- Curved tail of a toy dog. It frames a glowing lens and plugs into a wagging socket as the last step of assembly, without tools.
- Datum: the socket's mouth, on its axis. Distances in run forward into the socket; the tail stands behind it.
- Socket: about 5.5 mm square inside and 7.0 mm deep. Its roof and floor have windows 3.4 mm wide, from 5.1 to 6.7 mm in.
- A 3 mm lamp rises from the socket's floor and ends 5.8 mm in. It must stay clear while the tail is pushed home.
- Lens: a crescent about 17 mm long, 26 mm high and 4.4 mm thick, cemented in from the left. Its stem, 2.3 mm high, reaches 5.5 mm in, to face the lamp.
- The socket swings 14 degrees each way, about once a second.
- Yearly volume: 100,000.

The lamp and the lens's stem take the middle of the socket, so the plug can't be a solid block. It becomes two arms, one above and one below, with the light path between them.

The arms are 6.3 mm long, 1.1 mm thick at the root and 1.0 mm at the tip. Each has a barb of 0.45 mm, 3 mm wide, that snaps into a window. The barb bends in by about 0.4 mm at 5.5 mm from the root, which strains the root by 1.5 × 1.1 × 0.4 / 30 = 2.2 per cent, which ABS bears for an occasional fitting. The taper keeps the bent tips clear of lamp and stem.

The frame is 5.6 mm thick, so it stands proud of the lens and guards it. A ledge of 0.7 mm round the window gives the cement a bed and stops the lens from passing through.

It is injection moulded, parted in its middle plane. Arms, barbs and rebate all draw sideways, so no slide is needed.

CAD program (build123d, mm):

```python
"""Tail. x runs forward, y to the left and z up. The middle of the socket's mouth is at (-55.4, 0, 56.2), not at the origin."""

import math
from build123d import *

CEMENT = 0.05  # bond line
DRAFT = math.tan(math.radians(1))
CORE_DRAFT = math.tan(math.radians(0.6))  # the lens's window and rebate
TAIL = [(-55.6, 59.4), [(-57, 60.6), (-60.3, 64), (-64.5, 71.5), (-65.4, 78.6)], (-67, 80.8),
    [(-69.5, 80.4), (-74.4, 76.4), (-76.5, 68.9), (-73.6, 59.2), (-65, 52.1), (-55.6, 50.4)]]
TAIL_WINDOW = [[(-57.4, 58.2), (-61.8, 62.8), (-66.2, 71), (-67.3, 77.6)], [(-68.8, 78.3), (-73, 75.2), (-74.7, 68.9), (-72, 60.2), (-64.3, 53.8), (-57.4, 52.3)]]
TAIL_W = 5.6
TAIL_LEDGE = 0.7
TAIL_LEDGE_Y = -1.7
TAIL_PLUG, TAIL_PLUG_LENGTH, LATCH_T = 5.4, 6.3, 1.1  # the plug is two arms that latch in windows of the socket
LATCH_TIP_T = 1  # the arms taper, and so clear the lamp and the lens's stem as they bend
LATCH_X, LATCH_W, LATCH_BARB = -50.2, 3, 0.45
PIPE_H = 2.3
TAIL_Z = 56.2
SOCKET_X = -55.4


def point(axis, u, v, h):
    """(u, v) of an outline that is seen along axis, at h on that axis."""
    return Vector({"X": (h, u, v), "Y": (u, h, v), "Z": (u, v, h)}[axis])


def runs_of(outline):
    return [item if isinstance(item, list) else [item] for item in outline]


def inset(outline, by):
    """The outline moved inward, corner by corner."""
    runs = runs_of(outline)
    flat = [(Vector(*p), 0 < k < len(run) - 1 or len(runs) == 1) for run in runs for k, p in enumerate(run)]
    spots = [p for p, _ in flat]
    hand = math.copysign(1, sum(a.cross(b).Z for a, b in zip(spots, spots[1:] + spots[:1])))
    moved = []
    for before, (p, smooth), after in zip(spots[-1:] + spots[:-1], flat, spots[1:] + spots[:1]):
        n1, n2 = (Vector(0, 0, hand).cross(d).normalized() for d in (p - before, after - p))
        q = p + ((n1 + n2).normalized() if smooth else (n1 + n2) / max(1 + n1.dot(n2), 0.3)) * by
        moved.append((q.X, q.Y))
    feed = iter(moved)
    return [[next(feed) for _ in run] for run in runs]


def wire(outline, h, axis="Y", like=None):
    """An outline as a closed wire. Curves take their spacing from like, so that the tiers of a loft match."""
    runs, edges = [[point(axis, *p, h) for p in run] for run in runs_of(outline)], []
    for run, pattern, following in zip(runs, runs_of(like or outline), runs[1:] + runs[:1]):
        if len(run) > 1:
            steps = [math.dist(a, b) for a, b in zip(pattern, pattern[1:])]
            edges.append(Edge.make_spline(run, parameters=[sum(steps[:k]) for k in range(len(run))]))
        edges.append(Edge.make_line(run[-1], following[0]))
    return Wire(edges)


def tiered(tiers, axis="Y"):
    """Straight faces between outlines: tiers are (h, outline)."""
    return Solid.make_loft([wire(outline, h, axis, tiers[0][1]) for h, outline in tiers], ruled=True)


def slab(outline, *tiers, axis="Y"):
    """One outline through tiers of (h, inset)."""
    return tiered([(h, inset(outline, by)) for h, by in tiers], axis)


def drafted(outline, start, end, by=0.0, axis="Y", draft=DRAFT):
    """An outline, inset by `by` at start, that narrows toward end; a negative draft widens it."""
    return slab(outline, (start, by), (end, by + abs(end - start) * draft), axis=axis)


def oblong(u0, u1, v0, v1):
    return [(u0, v0), (u1, v0), (u1, v1), (u0, v1)]


def tail_rebate(by=0.0):
    """The bed of the lens and of its stem, open to the left."""
    stem = oblong(-59, SOCKET_X + 1, TAIL_Z - PIPE_H / 2, TAIL_Z + PIPE_H / 2)
    return [drafted(outline, TAIL_LEDGE_Y + by, TAIL_W, by - CEMENT - out, draft=-CORE_DRAFT) for outline, out in ((TAIL_WINDOW, TAIL_LEDGE / 2), (stem, 0))]


half, plug, tip = TAIL_W / 2, TAIL_PLUG / 2, SOCKET_X + TAIL_PLUG_LENGTH
arm = [(SOCKET_X - 0.8, plug - LATCH_T), (tip, plug - LATCH_TIP_T), (tip, plug - 0.3), (tip - 0.3, plug), (SOCKET_X - 0.8, plug)]
barb = [(LATCH_X, plug - 0.5), (tip - 0.3, plug - 0.5), (tip - 0.3, plug - 0.05), (LATCH_X + 0.15, plug + LATCH_BARB), (LATCH_X, plug + LATCH_BARB)]
with BuildPart() as tail:
    add(slab(TAIL, (-half, 0.5), (0.6 - half, 0.06), (0, 0), (half - 0.6, 0.06), (half, 0.5)))
    add([drafted(TAIL_WINDOW, 0, -TAIL_W, TAIL_LEDGE / 2, draft=-CORE_DRAFT), *tail_rebate()], mode=Mode.SUBTRACT)
    for outline, wide in ((arm, plug), (barb, LATCH_W / 2)):
        add([slab([(x, TAIL_Z + k * z) for x, z in outline], (-wide, 0.03), (0, 0), (wide, 0.03)) for k in (-1, 1)])

result = tail.part
```
